This box lifts a motor's power receptacle off the frame, so that four leads, 5 mm thick and bent no tighter than R 10.5, fit under it. Datum: the receptacle's axis on the frame's bare seat; X toward the shaft end, mm. The seat runs from X -30.5 to 43.5 and is 60 wide, between two grooves 4 wide. In the frame are a lead window, 26 across, at (-9, 0); an O-ring groove, 50 to 55.4 across, round the datum; M4 threads at (±10, ±19); 3 mm dowels at (0, ±20); and an M5 earth thread at (17, 2). The receptacle's flange is 57.2 square, with M4 screws on a 44.5 square, and sits on a rubber gasket squeezed to 0.8. Its back, 47.6 across, hangs 8 below the flange, and solder cups a further 9. The flange may sit at most 40 above the seat. The box must earth the receptacle, keep out water and bear a 23 mm cable's pull. 2,000 a year.

The box is a thin-walled A380 pressure die casting, open at the top so that its own screws can be reached before the receptacle goes on. It stands 34.5 mm high. The gasket adds 0.8 mm. With the receptacle's back and cups taking 17 mm, that leaves 14.8 mm over the 3.5 mm floor for the leads' loops.

The floor is faced and left bare, to earth on the seat. The M4 holes, dowels, earth screw and lead window all lie inside the O-ring, so none needs a seal of its own.

Four corner bosses carry the receptacle's screws, with threads 10 mm deep. These screws also earth the receptacle to the box, past the rubber gasket. The bosses are cored from below, outside the O-ring, to avoid thick metal. The sides lean in a little and the front slopes out to a nose 13 mm long at the base, cored to a wall about 2.3 mm thick. All hollows open up or down, so the die needs no slides.

CAD program (FreeCAD, mm):

```python
"""Pedestal."""

import math
import FreeCAD as App
import Part
from FreeCAD import Vector

CAST_DRAFT = 2
DIE_STOCK, DIE_DRAFT, DIE_FILLET = 0.5, 1, 1
FLAT_W = 60
WINDOW_Z, WINDOW_D = -260, 26  # for the leads
POWER_Z = -251
PEDESTAL_H, PEDESTAL_TOP, PEDESTAL_NOSE, PEDESTAL_R = 34.5, 58.4, 13, 5
PEDESTAL_ROOM, PEDESTAL_FLOOR, PEDESTAL_BOSS, PEDESTAL_THREAD = 52, 3.5, 9, 10
PEDESTAL_PIN_D, NOSE_POCKET_X, NOSE_POCKET_H, NOSE_WALL = 5.4, 29, 20, 2.5  # cored from below, outside the O-ring
FLOOR_SCREWS = [(x, y) for x in (-10, 10) for y in (-19, 19)]  # inside the O-ring, like the dowels and the earth screw
FLOOR_DOWELS = [(0, -20), (0, 20)]
FLOOR_DOWEL_D = 3
EARTH_AT = (17, 2)
POWER = dict(side=57.2, t=3.2, pitch=44.5, hole=4.4, thread=50.8, nose=22, back_d=47.6, back=8, pin=5.7, cup=8.5, cup_l=9, ring=56.3, ring_l=24)
CLEARANCE = {2: 2.2, 3: 3.4, 4: 4.5, 5: 5.5, 8: 9}


def square_of(pitch):
    return [(x * pitch / 2, y * pitch / 2) for x, y in ((1, 1), (-1, 1), (-1, -1), (1, -1))]


def rounds(d, z0, z1, at=((0, 0),)):
    """Cylinders or holes along Z, from z0 to z1."""
    return [Part.makeCylinder(d / 2, abs(z1 - z0), Vector(x, y, min(z0, z1))) for x, y in at]


def drafted(d, z0, z1, at=((0, 0),), draft=CAST_DRAFT):
    """Cast bosses or cored holes along Z, d across at z0 and narrowing toward z1."""
    small = d / 2 - abs(z1 - z0) * math.tan(math.radians(draft))
    return [Part.makeCone(d / 2, small, abs(z1 - z0), Vector(x, y, z0), Vector(0, 0, z1 - z0)) for x, y in at]


def rounded_outline(corners, z):
    """A closed wire at a height, from its square corners as (x, y, radius)."""
    points = [Vector(x, y, z) for x, y, r in corners]
    arcs = []
    for i, (x, y, r) in enumerate(corners):
        corner = points[i]
        before = (points[i - 1] - corner).normalize() * r
        after = (points[(i + 1) % len(points)] - corner).normalize() * r
        middle = corner + (before + after) * (1 - math.sqrt(0.5))
        arcs.append((corner + before, middle, corner + after))
    edges = []
    for i, (start, middle, end) in enumerate(arcs):
        edges.append(Part.LineSegment(arcs[i - 1][2], start).toShape())
        edges.append(Part.Arc(start, middle, end).toShape())
    return Part.Wire(edges)


def pedestal_size(z):
    """The pedestal's width at a height, and how far its nose stands out: the sides lean in a little, the front slopes."""
    share = z / PEDESTAL_H
    return FLAT_W - share * (FLAT_W - PEDESTAL_TOP), PEDESTAL_NOSE * (1 - share)


def pedestal_plan(z):
    width, nose = pedestal_size(z)
    back, front, side = -width / 2, width / 2 + nose, width / 2
    corners = [(back, -side), (front, -side), (front, side), (back, side)]
    return rounded_outline([(x, y, PEDESTAL_R) for x, y in corners], z)


POWER_SCREWS, WINDOW_X = square_of(POWER["pitch"]), WINDOW_Z - POWER_Z
PEDESTAL_PINS_MEET = PEDESTAL_H - PEDESTAL_THREAD


def pedestal_outside():
    plans = [pedestal_plan(z) for z in (-DIE_STOCK, PEDESTAL_H + DIE_STOCK)]
    return Part.makeLoft(plans, True, True)


def room_plan(z):
    """The room's cross-shaped outline at a height, drawn in by the draft below the top."""
    inset = (PEDESTAL_H + DIE_STOCK - z) * math.tan(math.radians(1.5 * DIE_DRAFT))
    wall = PEDESTAL_ROOM / 2 - inset
    boss = (POWER["pitch"] - PEDESTAL_BOSS) / 2 - inset
    outer_r, boss_r = 3 * DIE_FILLET - inset, PEDESTAL_BOSS / 2 + inset
    corners = []
    for c, s in ((1, 0), (0, 1), (-1, 0), (0, -1)):
        for x, y, r in ((wall, -boss, outer_r), (wall, boss, outer_r), (boss, boss, boss_r)):
            corners.append((x * c - y * s, x * s + y * c, r))
    return rounded_outline(corners, z)


def pedestal_room():
    """What the die forms from above: the room for the leads, with a boss for the receptacle in each corner, and leads for their threads."""
    room = Part.makeLoft([room_plan(z) for z in (PEDESTAL_FLOOR, PEDESTAL_H + DIE_STOCK)], True, True)
    room = room.makeFillet(DIE_FILLET, [e for e in room.Edges if e.CenterOfMass.z < PEDESTAL_FLOOR + 0.01])
    return [room] + drafted(3, PEDESTAL_H + DIE_STOCK, PEDESTAL_PINS_MEET, POWER_SCREWS, draft=1.2 * DIE_DRAFT)


def pedestal_pocket():
    """Cores out the sloping nose."""
    bottom, top = -DIE_STOCK, NOSE_POCKET_H - DIE_STOCK
    inset = NOSE_POCKET_H * math.tan(math.radians(2 * DIE_DRAFT))
    side = FLAT_W / 2 - PEDESTAL_R
    fronts = []
    for z in (bottom, top):
        width, nose = pedestal_size(z)
        fronts.append(width / 2 + nose - NOSE_WALL)
    # the wedge narrows along Y, so it is stood up afterwards
    pocket = Part.makeWedge(
        NOSE_POCKET_X, bottom, -side, -side + inset, NOSE_POCKET_X + inset,
        fronts[0], top, side, side - inset, fronts[1],
    ).rotated(Vector(0, 0, 0), Vector(1, 0, 0), 90)
    return pocket.makeFillet(DIE_FILLET, [e for e in pocket.Edges if e.CenterOfMass.z > 0])


def pedestal_casting():
    casting = pedestal_outside().cut(pedestal_room() + [pedestal_pocket()])
    casting = casting.cut(drafted(PEDESTAL_PIN_D, -DIE_STOCK, PEDESTAL_PINS_MEET, POWER_SCREWS, draft=1.2 * DIE_DRAFT))
    return casting.cut(drafted(WINDOW_D + 0.4, -DIE_STOCK, PEDESTAL_FLOOR, [(WINDOW_X, 0)], draft=3 * DIE_DRAFT))


casting = pedestal_casting()
pedestal = casting.common(Part.makeBox(2 * FLAT_W, 2 * FLAT_W, PEDESTAL_H, Vector(-FLAT_W, -FLAT_W, 0)))
pedestal = pedestal.cut(rounds(4, PEDESTAL_PINS_MEET, PEDESTAL_H, POWER_SCREWS))
pedestal = pedestal.cut(
    rounds(CLEARANCE[4], 0, PEDESTAL_FLOOR, FLOOR_SCREWS)
    + rounds(CLEARANCE[5], 0, PEDESTAL_FLOOR, [EARTH_AT])
    + rounds(FLOOR_DOWEL_D + 0.1, 0, PEDESTAL_FLOOR, FLOOR_DOWELS)
)

result = pedestal
Part.show(result)
```
